On each side of a demolition machine's arm, two oil lines end at quick couplings: one for the tool and one for the cylinder that tilts it. A bracket must hold them, so that a pulled hose loads the arm and not the lines behind.

- Datum: the arm's centreline. Its steel side wall has its outer face 63 mm out and is 80 mm deep there, from 40 above to 40 below. It carries the bracket.
- A shield plate lies on top, 40 mm above the centreline, reaching 148 mm out.
- Hoses arrive along the arm, about 36 mm off the wall.
- Couplings: M22 × 1.5 threads, bodies 36 mm across. Leave 50 mm between them for a gloved hand.
- Rubble, mud and frequent coupling.
- Two per machine, 300 a year.

A flat plate square to the arm is enough: the hoses arrive along the arm and go straight into the backs of the couplings. It is S355, laser-cut, and welds directly to the wall and the shield.

The thickness comes from the thread. At 9.5 mm there are six full turns of M22 × 1.5, so the couplings screw into the plate itself.

Their centres are 104 mm from the centreline. That is 41 mm off the wall, nearly in line with the hoses, with 23 mm between coupling and arm. One sits 12 mm below the centreline and the other 110, which leaves 62 mm between the bodies for a glove.

The plate therefore hangs down to 145 mm, well below the wall. Outward it ends at 140 mm, under the shield's edge, and its lower corners are rounded so hoses don't snag. A 14 mm spare port lies between the couplings.

The part in FreeCAD (millimetres):

```python
"""Bulkhead."""

import FreeCAD as App
import Part
from FreeCAD import Vector

T8 = 7.94
T10 = 9.53
FORK_HALF = 55
COUPLINGS, COUPLING_X, COUPLING_THREAD, SPARE_PORT = (-12, -110), 104, 22, 14


def rounded(shape, radius, x, y):
    """Rounds the upright edge at x, y."""
    corner = Vector(x, y, T10 / 2)
    edges = [e for e in shape.Edges if e.CenterOfMass.distanceToPoint(corner) < 1e-4]
    return shape.makeFillet(radius, edges)


def holes(diameter, points):
    """Round holes."""
    return [Part.makeCylinder(diameter / 2, T10 + 2, Vector(x, y, -1)) for x, y in points]


inner = FORK_HALF + T8
plate = Part.makeBox(140 - inner, 40 + 145, T10, Vector(inner, -145, 0))
plate = rounded(plate, 10, inner, -145)
plate = rounded(plate, 15, 140, -145)
plate = plate.cut(
    holes(COUPLING_THREAD, [(COUPLING_X, v) for v in COUPLINGS])
    + holes(SPARE_PORT, [(COUPLING_X, sum(COUPLINGS) / 2)])
)

result = plate
Part.show(result)
```
